Edge strip for the top or bottom of a sideboard's cupboard door, a veneered sheet 18 mm thick.

- The finished door is 373 mm wide and 345 high, with 2.5 mm gaps in its opening.
- Strips 2 mm thick on the two upright edges run the door's full height and cover this strip's ends.
- The same cut-back of 2 mm is left on the top and bottom edges.
- The door is handled every day and shuts against a stop near this edge.
- Strips go on ready-finished in section, with no trimming on the door.
- Two doors with two strips each make 1,200 a year.

With the upright strips covering its ends, this one needs only square cuts: 373 less two thicknesses of 2 mm gives 369. No mitre has to be matched, and the door's upright edges, the ones seen as it opens, stay unbroken from top to bottom.

The strip is oak, 18 mm wide to match the sheet and 2 mm thick to fill the cut-back, so the door keeps its size and the 2.5 mm gaps. A 1 mm bevel on both outer edges takes off the sharp corner that would otherwise splinter against the stop, and leaves 1 mm of solid edge beside the veneer. Since the bevels are already on the edging, a stop on the saw is the only setting this piece needs.

The model, in FreeCAD:

```python
"""Long door lipping."""

import FreeCAD as App
import Part
from FreeCAD import Vector

LIP = 2                                      # thickness of the lippings
CASE_W = 1630
CASE_T = 22
BOARD, EASE = 18, 1                          # inner boards and fronts; broken edges
INNER_X = CASE_W / 2 - CASE_T
GAP = 2.5
DRAWER_W = 830
DOOR_W = INNER_X - DRAWER_W / 2 - 2 * GAP

length = DOOR_W - 2 * LIP
section = [(0, 0), (0, EASE - LIP), (EASE, -LIP), (BOARD - EASE, -LIP), (BOARD, EASE - LIP), (BOARD, 0)]

points = [Vector(-length / 2, y, z) for y, z in section]
profile = Part.Face(Part.makePolygon(points + points[:1]))
result = profile.extrude(Vector(length, 0, 0))
Part.show(result)
```
